Two shells close the wheeled base of an indoor rental robot; this is the right one. It must come off sideways with frame, posts and upper body in place. Datum: x outward from the middle plane, y aft of the axle, z from the floor, in mm.

- Frame threads: M4 at x 195.7, y −114 and x 204.7, y 93, both z 36; M3 at x 18, y 197.3, z 189.5.
- Sensor window: half width 149, lower edge z 111, back at y −194; the shell takes its M3 screw at x 140, z 187.
- Tyre: outer face x 188, radius 82.5, rises 10.
- Posts: 14 across, x 123, y ±138.
- Bumper: top z 100, rear end y −126; moves 2.5 to trip.
- Rear panel: half width 128, top z 182.
- Cover plate on the frame: 2 thick, top z 198, rear edge y 152, to lie flush.
- Cable trunk under the upper body: foot z 198.5, half width 42.5, y 124.5 to 185.5; its cables drop into the base through the shells' top.
- A colour strip is bonded round the front top corner.
- Shoes and trolleys strike it. 1,000 a year.

The shape has ledges, a window recess and a flush rim, and 1,000 a year justify a mould. I choose ABS with 3 mm walls. The sides spread 2 degrees toward the floor, which is also the draft.

Sideways removal settles the top. Its ledge stops at x 132, 2 mm outside the posts, and widens inward only behind the rear one. The ledge lies 0.5 mm under the cover plate, which therefore never rests on the shell. A rebate in the rim takes the colour strip.

The wall swells by 9 mm over the wheel to meet the outer frame thread, and leaves 15 mm beside the tyre at axle height. The bumper gets 3 mm of room, more than its switch needs.

Four holes face sideways to the mould's pull, so they are drilled in a jig: two of 4.5 mm, one of 3.4 mm, and one of 4 mm for the window's heat-set insert. The seam edge stands 0.1 to 0.5 mm off the middle plane.

The model, in CadQuery:

```python
"""Right base shell. It lies at -x here, so the brief's outward x is counted negative; y and z are the brief's."""

import math
import cadquery as cq

CLEAR = {2: 2.4, 3: 3.4, 4: 4.5, 5: 5.5, 6: 6.6, 8: 9, 10: 11}  # ISO 273 medium
PLATE_Z = 30
PLATE_T = 12
PLATE_REAR = 201
POST_D = 14
POST_Y = 138
WALL, BASE_DRAFT = 3, 2
SKIRT_Z, BASE_TOP = 28, 198
BASE_X, BASE_FRONT, BASE_REAR, BASE_R, BASE_BOW = 193, -212, 200, 62, 1240
ARCH_OUT, ARCH_Y, ARCH_Z, ARCH_R, ARCH_SLOPE, ARCH_TAIL = 9, -78, 168, 66, 62, 90
SHELL_SEAM, SHELL_OPENING = 0.1, 132
COVER_T = 2
COVER_PLAY = 0.5
COVER_RIM = 3.2
COVER_REAR = 152
COVER_Z = BASE_TOP - COVER_T - COVER_PLAY  # the shells' ledge under the cover
SKIRT_SCREW_Z, SKIRT_SCREW_YS = PLATE_Z + PLATE_T / 2, (-114, 93)
SHELL_SCREW_X, SHELL_SCREW_Z = 18, 189.5
TRUNK_W = 84
TRUNK_L = 60
TRUNK_Y = 155
PANEL_W = 256
PANEL_TOP = 182
BUMPER_TOP = 100
BUMPER_END = -126
BUMPER_R = 28
BUMPER_GAP = 3
WINDOW_W, WINDOW_Z, WINDOW_R, WINDOW_TAPER, WINDOW_BACK = 298, 111, 28, 6, -194
WINDOW_SCREW_X, WINDOW_SCREW_Z = 140, 187
ACCENT_END = -130
ACCENT_SWEEP = 65


def sin(a): return math.sin(math.radians(a))


def cos(a): return math.cos(math.radians(a))


def tan(a): return math.tan(math.radians(a))


def level(z): return cq.Workplane("XY", origin=(0, 0, z))


def across(y): return cq.Workplane("XZ", origin=(0, y, 0))  # x and z, looking from the front


def along(x): return cq.Workplane("YZ", origin=(x, 0, 0))  # y and z


def outline(plane, *corners):
    """A closed wire on plane through corners (x, y) or (x, y, radius)."""
    spots, turns = [cq.Vector(*c[:2]) for c in corners], []
    for k, (c, p) in enumerate(zip(corners, spots)):
        a, b = (spots[k - 1] - p).normalized(), (spots[(k + 1) % len(spots)] - p).normalized()
        r, half = c[2] if len(c) > 2 else 0, math.degrees(a.getAngle(b)) / 2
        turns.append([p + a * (r / tan(half)), p + (a + b).normalized() * (r / sin(half) - r), p + b * (r / tan(half))] if r else [p])
    wire = plane.moveTo(turns[0][0].x, turns[0][0].y)
    for k, turn in enumerate(turns):
        if k:
            wire = wire.lineTo(turn[0].x, turn[0].y)
        if len(turn) > 1:
            wire = wire.threePointArc(turn[1], turn[2])
    return wire.close()


def mirrored(plane, *half):
    """A wire that is symmetric about x = 0, from the corners of its right half."""
    return outline(plane, *half, *[(-c[0], *c[1:]) for c in reversed(half)])


def blend(a, b):
    return cq.Workplane(obj=cq.Solid.makeLoft([a.val(), b.val()], True))


def flare(z):
    return (BASE_TOP - z) * tan(BASE_DRAFT)


CORNER_X = BASE_X - BASE_R
CORNER_Y = BASE_FRONT + BASE_BOW - math.sqrt((BASE_BOW - BASE_R) ** 2 - CORNER_X ** 2)


def base_plan(z, out):
    """The base seen from above, out beyond its top edge: a bowed front and four round corners."""
    r, turn, rear = BASE_R + out, math.degrees(math.asin(CORNER_X / (BASE_BOW - BASE_R))), BASE_REAR - BASE_R
    def on(s, y, a): return s * (CORNER_X + r * sin(a)), y - r * cos(a)
    return (
        level(z)
        .moveTo(*on(-1, CORNER_Y, turn))
        .threePointArc((0, BASE_FRONT - out), on(1, CORNER_Y, turn))
        .threePointArc(on(1, CORNER_Y, 45), on(1, CORNER_Y, 90))
        .lineTo(*on(1, rear, 90))
        .threePointArc(on(1, rear, 135), on(1, rear, 180))
        .lineTo(*on(-1, rear, 180))
        .threePointArc(on(-1, rear, 135), on(-1, rear, 90))
        .lineTo(*on(-1, CORNER_Y, 90))
        .threePointArc(on(-1, CORNER_Y, 45), on(-1, CORNER_Y, turn))
        .close()
    )


def base_body(out, z0, z1):
    return base_plan(z0, out + flare(z0)).extrude(z1 - z0, taper=BASE_DRAFT)


def wheel_arch(inset, z0):
    """The swelling over the wheel: a sloped shoulder in front and on top, which runs out in the rear corner."""
    out = flare(z0) - inset
    x = BASE_X + ARCH_OUT + out
    def arch(x):
        less = (x - BASE_X - flare(ARCH_Z)) * tan(ARCH_SLOPE) + inset / cos(ARCH_SLOPE)
        return outline(along(-x), (ARCH_Y - 14 + less, -10), (300, -10), (300, ARCH_Z - less), (ARCH_Y + less, ARCH_Z - less, ARCH_R - less * 0.8))
    brow = ARCH_Z - (ARCH_OUT - inset) * tan(ARCH_SLOPE) - inset / cos(ARCH_SLOPE) + 1
    swell = (
        mirrored(level(z0), (x, -150), (x, BASE_REAR + out - 2, ARCH_TAIL + out))
        .extrude(brow - z0, taper=BASE_DRAFT)
        .faces(">Z")
        .extrude(30, taper=90 - ARCH_SLOPE)
    )
    return swell.intersect(blend(arch(BASE_X - 45), arch(BASE_X + 20 - inset)))


def window_shape(plane, out, top=BASE_TOP + 12):
    """The sensor window seen from the front, out beyond its edge."""
    x, slope = WINDOW_W / 2 + out, WINDOW_TAPER / (BASE_TOP - WINDOW_Z)
    return mirrored(plane, (x + (top - BASE_TOP) * slope, top), (x - WINDOW_TAPER - out * slope, WINDOW_Z - out, WINDOW_R + out))


def window_pocket(out):
    """The recess that takes the bezel; its back leans with the base."""
    def back(z): return WINDOW_BACK + out - flare(z)
    wedge = outline(along(-200), (-260, 90), (back(90), 90), (back(220), 220), (-260, 220)).extrude(400)
    return window_shape(across(-260), out + 0.3).extrude(-90).intersect(wedge)


def bumper_shape(out, z0):
    """The bumper seen from the side, as a solid across the robot."""
    end, top = BUMPER_END + out, BUMPER_TOP + out
    return outline(along(-230), (-260, z0), (end + (top - z0) * tan(1), z0), (end, top, BUMPER_R + out), (-260, top)).extrude(460)


def accent_shape(z, out, height):
    """The corner strip seen from above, with the base inside it."""
    x, y = -(CORNER_X - out), CORNER_Y - 90 * sin(ACCENT_SWEEP) - 2 * out
    sector = outline(level(z), (x, ACCENT_END + out), (x, CORNER_Y), (-(CORNER_X + 90 * cos(ACCENT_SWEEP)), y), (-230, y), (-230, ACCENT_END + out))
    return base_plan(z, 2.4 + out).extrude(height).intersect(sector.extrude(height))


def cover_opening(z, out):
    """The opening under the cover, out beyond its lower edge."""
    x, y = TRUNK_W / 2 - 6 + out, POST_Y + POST_D / 2 + 2 + out
    return mirrored(level(z), (SHELL_OPENING + out, -190 - out), (SHELL_OPENING + out, y, 2 + out), (x, y, 2 - out), (x, TRUNK_Y + TRUNK_L / 2 - 8 + out, 8 + out))


# The outside of the shell
rebate = (
    base_plan(COVER_Z, -COVER_RIM)
    .extrude(10)
    .union(accent_shape(COVER_Z, 0.3, 10))
    .cut(cq.Workplane(origin=(-230, COVER_REAR + 0.3, COVER_Z)).box(460, 230 - COVER_REAR - 0.3, 10, centered=False))
)
outer = base_body(0, SKIRT_Z, BASE_TOP).union(wheel_arch(0, SKIRT_Z)).cut(rebate).cut(window_pocket(0))

# Its room
room = (
    base_body(-WALL, SKIRT_Z - 2, BASE_TOP - WALL)
    .union(wheel_arch(WALL, SKIRT_Z - 2))
    .cut(cq.Workplane(origin=(-230, -260, COVER_Z - WALL)).box(460, 260 + COVER_REAR + WALL, 210 - COVER_Z + WALL, centered=False))
    .cut(window_pocket(WALL))
)

# One side of the seam, which is drafted where it crosses the shell: under the window and over the rear panel
seam_line = [(SHELL_SEAM, 20), (SHELL_SEAM, BUMPER_TOP), (SHELL_SEAM + 0.2, WINDOW_Z + 4), (SHELL_SEAM + 0.2, PANEL_TOP), (SHELL_SEAM + 0.4, BASE_TOP + 1), (230, BASE_TOP + 1), (230, 20)]
shell_half = across(-260).polyline([(-x, z) for x, z in seam_line]).close().extrude(-520)

shell = outer.intersect(shell_half).cut(room)

# What is cut from above: the opening under the cover and the window
shell = shell.cut(blend(cover_opening(COVER_Z - WALL - 1, 0), cover_opening(COVER_Z - WALL + 7, 8 * tan(1))))
shell = shell.cut(mirrored(across(-205), (SHELL_OPENING + 0.5, 210), (SHELL_OPENING - 8, WINDOW_Z + 3, 20)).extrude(-37))

# What is cut from below: the bumper and the rear panel
shell = shell.cut(bumper_shape(BUMPER_GAP, SKIRT_Z - 4))
shell = shell.cut(mirrored(across(PLATE_REAR - 11), (PANEL_W / 2 + 3, SKIRT_Z - 4), (PANEL_W / 2 + 1, PANEL_TOP + 1, 11)).extrude(-30))

SKIRT_OUT = (-cos(BASE_DRAFT), 0, sin(BASE_DRAFT))
WINDOW_OUT = (0, -cos(BASE_DRAFT), sin(BASE_DRAFT))
SHELL_OUT = (0, cos(BASE_DRAFT), sin(BASE_DRAFT))
INSERT_D = 4  # heat-set M3 insert

# Mouth, way out and size of the holes that are drilled in the shell
shell_holes = [
    *[((-(BASE_X + out + flare(SKIRT_SCREW_Z)), y, SKIRT_SCREW_Z), SKIRT_OUT, CLEAR[4]) for y, out in zip(SKIRT_SCREW_YS, (0, ARCH_OUT))],
    ((-WINDOW_SCREW_X, WINDOW_BACK - flare(WINDOW_SCREW_Z), WINDOW_SCREW_Z), WINDOW_OUT, INSERT_D),
    ((-SHELL_SCREW_X, BASE_REAR + flare(SHELL_SCREW_Z), SHELL_SCREW_Z), SHELL_OUT, CLEAR[3]),
]
for at, way, d in shell_holes:
    mouth = cq.Workplane(cq.Plane(origin=at, normal=way)).workplane(offset=0.01)
    shell = shell.cut(mouth.circle(d / 2).extrude(-(WALL + 0.22)))

result = shell
```
